Oil from a pump has to reach a manifold bolted to the same lid. This part carries it between two fittings whose places are already fixed.

- Datum: the tube's stop in the manifold's fitting, which points straight up.
- The other stop is 185 mm to the left and 189 mm higher, in a fitting that points right, toward the manifold.
- Both are 24° cutting-ring fittings to ISO 8434-1, series 10L, for a tube 10 mm outside. Each nut covers the first 15 mm of tube and must slide back for fitting.
- The tube goes into the pump's fitting first; pump and tube are then lowered together, so that the other end drops into the manifold's fitting.
- Flow about 12 L/min; keep it below 5 m/s.
- 70 bar in normal use, 95 bar at most, with pump pulsation.
- Workshop air with coolant splash.
- 400 a year.

The two fittings point along lines that cross at a right angle, so one 90° bend joins them: 189 mm up, then 185 mm to the left.

The fittings fix the outside at 10 mm, which leaves the wall to choose. With 1 mm the bore is 8 mm: 12 L/min runs at 4 m/s, and 95 bar gives 9.5 × 8 / 2 = 38 MPa round the tube, low for mild steel even with pulsation. A 1.5 mm wall would raise the speed to 5.2 m/s.

The bend's radius is 35 mm, 3.5 diameters, which a CNC bender makes in thin tube without flattening it much. About 150 mm stays straight at each end, so the nuts can slide well back. Precision steel tube gives the cutting rings a true surface. Paint keeps off rust, but the 15 mm under each nut stays bare: the rings must bite on steel, and paint would bind in the fittings.

The model, in OpenSCAD:

```openscad
// Pressure tube.

$fn = 96;

TANK_H = 245;
GASKET_GAP = 2;
LID_T = 5;
LID_Z = TANK_H + GASKET_GAP;
DECK = LID_Z + LID_T;
AXIS_X = -36;
SHAFT_H = 90;
AXIS_Z = DECK + SHAFT_H;
PORT_X = -32;
PAD_Y = 51;
TUBE_D = 10;
TUBE_WALL = 1;
TUBE_R = 35;
TUBE_IN = 15;
UNION_L = 35;
ELBOW_RISE = 22;
ELBOW_REACH = 38;
LONG_NIPPLE = 29;
CHECK_L = 74;
CHECK_Z = AXIS_Z + PAD_Y + LONG_NIPPLE;
HIGH_Z = CHECK_Z + CHECK_L + ELBOW_RISE;
BLOCK_X = 124;
BLOCK_H = 57;
COLUMN = 16;

TUBE_SEAT = UNION_L - TUBE_IN;
BLOCK_TUBE_Z = DECK + BLOCK_H + TUBE_SEAT;
RISE = HIGH_Z - BLOCK_TUBE_Z;
RUN = -(AXIS_X + PORT_X + ELBOW_REACH - TUBE_IN - BLOCK_X - COLUMN);  // towards -x
eps = 0.01;

// A round rod up the rise, round the bend and along the run,
// longer by extra at both ends.
module rod(d, extra = 0) {
    translate([0, 0, -extra])
        cylinder(d = d, h = RISE - TUBE_R + extra);

    translate([-TUBE_R, 0, RISE - TUBE_R])
        rotate([90, 0, 0])
            rotate_extrude(angle = 90, $fn = 192)
                translate([TUBE_R, 0])
                    circle(d = d, $fn = 96);

    translate([-TUBE_R, 0, RISE])
        rotate([0, -90, 0])
            cylinder(d = d, h = RUN - TUBE_R + extra);
}

difference() {
    rod(TUBE_D);
    rod(TUBE_D - 2 * TUBE_WALL, eps);
}
```
